A robot arm of about 1.3 t needs a foundation piece between its iron base and a concrete floor that is uneven by up to 5 mm. Measured from the centre, the base has four feet at a radius of 400 mm, at 45°, 135°, 225° and 315°. Each foot bears on an area of 78 x 164 mm and has two M24 screws, 7.5° to either side of its middle, which reach 39 mm below the foot. A nominal 2 mm shim lies under each foot, and the feet's undersides are level with the piece's top. Sleeves of 45 mm at 45° and 225° locate the base and reach 12 mm below that top. At 180° the base's connector box overhangs the piece, its floor 12 mm above that top; two 40 mm holes in this floor, 450 mm back from the centre and 115 mm to either side, leave room for anchor nuts. The arm can overturn with 30 kN m in any direction. With picked shims, the feet must stand within 0.2 mm of one plane. There is 1.1 x 1.1 m of floor, which gets hosed down. 1,500 are needed a year.

The piece has to spread 30 kN m into concrete and give the feet a true plane. I use S355 plate, 40 mm thick and 980 mm square with 95 mm corners cut off, flame-cut and painted.

The thickness comes from the screws. Below the shim, 37 mm of M24 thread engages, 1.5 diameters, and the tip stays 1 mm inside the plate. On the diagonal one foot takes 30 / 0.8 = 37.5 kN, or 19 kN a screw.

Only four round seats, 176 mm across and 2 mm deep, are milled, together with the two sleeve bores and in one set-up, so they share a plane. Facing the whole plate would add nothing.

Four M20 threads at a radius of 560 mm take levelling screws, and grout then fills the gap. The eight M24 threads run right through, so greased plugs, flush with the underside, must keep the grout out of them until it has set. Sixteen 22 mm holes, on lines 450 mm from the centre, take anchor studs, which see about 8 kN at most.

CAD program (FreeCAD, mm):

```python
"""Floor plate. Its underside lies on z = 0; its top, from which the brief measures, is at z = 40."""

import math
import FreeCAD as App
import Part
from FreeCAD import Vector

LEAD_IN = 0.8
CLEARANCE = {3: 3.4, 4: 4.5, 5: 5.5, 6: 6.6, 8: 9, 10: 11, 12: 13.5, 16: 17.5, 20: 22, 24: 30}
PLATE_SIDE, PLATE_T, PLATE_CORNER = 980, 40, 95
ANCHOR_LINE, ANCHOR_STEPS = 450, (-345, -115, 115, 345)
FOOT_SEAT_D, FOOT_SHIM_T, LEVELLING_CIRCLE = 176, 2, 560
FOOT_CIRCLE = 400
FOOT_SPREAD = 7.5
FEET = (45, 135, 225, 315)
SLEEVE_D, SLEEVE_SEAT = 45, 12


def polar(r, angle):
    return r * math.cos(math.radians(angle)), r * math.sin(math.radians(angle))


def ring(r, angles):
    return [Vector(*polar(r, a), 0) for a in angles]


def evenly(count, first=0):
    return [first + 360 * k / count for k in range(count)]


def drill(places, d, start, end):
    """Cylinders of diameter d at each place, between two heights."""
    return [Part.makeCylinder(d / 2, end - start, p + Vector(0, 0, start)) for p in places]


ANCHORS = [App.Rotation(Vector(0, 0, 1), a).multVec(Vector(ANCHOR_LINE, step, 0)) for a in evenly(4) for step in ANCHOR_STEPS]
SLEEVES = ring(FOOT_CIRCLE, FEET[::2])
LEVELLERS = ring(LEVELLING_CIRCLE, FEET)
FOOT_BOLTS = ring(FOOT_CIRCLE, [a + s * FOOT_SPREAD for a in FEET for s in (-1, 1)])

h = PLATE_SIDE / 2
c = h - PLATE_CORNER
corners = [(h, -c), (h, c), (c, h), (-c, h), (-h, c), (-h, -c), (-c, -h), (c, -h)]
blank = Part.makePolygon([Vector(x, y, 0) for x, y in corners + corners[:1]])
plate = Part.Face(blank).extrude(Vector(0, 0, PLATE_T))

# foot seats
seat = PLATE_T - FOOT_SHIM_T
plate = plate.cut(drill(ring(FOOT_CIRCLE, FEET), FOOT_SEAT_D, seat, PLATE_T + 1))

# sleeve bores, each with its lead-in
plate = plate.cut(drill(SLEEVES, SLEEVE_D, PLATE_T - SLEEVE_SEAT, seat))
plate = plate.cut([
    Part.makeCone(SLEEVE_D / 2, SLEEVE_D / 2 + LEAD_IN, LEAD_IN, p + Vector(0, 0, seat - LEAD_IN))
    for p in SLEEVES
])

# threads of the foot bolts and levelling screws, and anchor holes, all through the plate
holes = drill(FOOT_BOLTS, 24, -1, PLATE_T + 1)
holes += drill(LEVELLERS, 20, -1, PLATE_T + 1)
holes += drill(ANCHORS, CLEARANCE[20], -1, PLATE_T + 1)
plate = plate.cut(holes)

result = plate.removeSplitter()
Part.show(result)
```
